Four blow bars sit in slots round the rotor of an impact crusher. At each of the rotor's four discs, one piece must press the bar back on its seat. Please design that piece.

Radii are from the rotor's axis. The slot's floor lies at 300 mm. There the gap from the bar's front face to the slot's leading wall is 96.7 mm, and it narrows outward at 10°. The disc is 130 mm thick and its rim is at 520 mm. A dimple in the floor, 34 mm wide and 12 mm deep, is centred 42 mm ahead of the bar and gives a jacking screw its footing.

The bars are castings, so allow for a gap 4 mm wider or 2 mm narrower. A key reaches in from the rim, a spanner from the disc's side. The rotor runs at 530 rpm in stone dust, and spin must tighten the grip. Bars are changed on site. We need 1,600 a year.

Spin throws the piece outward, so I make it a wedge that is thicker toward the axis: 90 mm at the foot and 70.6 mm at the top, over 110 mm of height. It weighs about 7.9 kg. At 55.5 rad/s it pulls outward with 7.9 x 0.393 x 55.5² = 9.6 kN, which at 10° presses the bar with up to 9.6 / tan 10° = 54 kN, friction left out.

An M24 x 100 set screw jacks it up from the dimple. The thread fills the lower 50 mm, and a 25 mm bore above it lets the key in. The foot stands 38 mm over the slot's floor, which leaves room for a lock nut and spanner. The wedge can rise 26 mm, taking up 4.6 mm of gap with 24 mm of thread still engaged, or sink 16 mm for 2.8 mm.

At 120 mm wide it stays within the disc. C45 flat bar is sawn on the slant, which wastes little, and both wedge faces are milled.

The part in build123d (millimetres):

```python
"""Wedge. x runs ahead from the middle of the bar's thickness, 50 mm behind its front face; y runs outward from the rotor's axis, and z along it from the disc's middle."""

from math import radians, tan
from build123d import *

BAR_T = 100
WEDGE_FROM = 338
WEDGE_TO = 448
WEDGE_FOOT = 90
WEDGE_ANGLE = 10
WEDGE_W, WEDGE_THREAD, WEDGE_BORE = 120, 50, 25
WEDGE_BACK = BAR_T / 2
WEDGE_SCREW_AT = WEDGE_BACK + 42  # a key reaches the set screw down the wedge's bore, and a spanner its lock nut under the wedge


def outline(corners):
    """A face through corners (u, v) or (u, v, radius)."""
    points = [c[:2] for c in corners]
    if sum(a[0] * b[1] - b[0] * a[1] for a, b in zip(points, points[1:] + points[:1])) < 0:
        points.reverse()
    with BuildSketch() as face:
        Polygon(*points, align=None)
        for u, v, *radius in corners:
            if any(radius):
                fillet(face.vertices().sort_by_distance((u, v, 0))[0], radius[0])
    return face.sketch


def prism(section, length):
    """One section along z, centred on z = 0."""
    face = outline(section)
    with BuildPart() as piece:
        extrude(face, amount=length / 2, both=True)
    return piece.part


def wedge_face(r):
    """The slot's leading wall, which leans in toward the rim."""
    return (WEDGE_BACK + WEDGE_FOOT - (r - WEDGE_FROM) * tan(radians(WEDGE_ANGLE)), r)


blank = prism([(WEDGE_BACK, WEDGE_FROM), wedge_face(WEDGE_FROM), wedge_face(WEDGE_TO), (WEDGE_BACK, WEDGE_TO)], WEDGE_W)
with BuildPart() as piece:
    add(blank)
    with Locations(Plane((WEDGE_SCREW_AT, WEDGE_TO, 0), z_dir=(0, 1, 0))):
        CounterBoreHole(12, WEDGE_BORE / 2, WEDGE_TO - WEDGE_FROM - WEDGE_THREAD)

result = piece.part
```
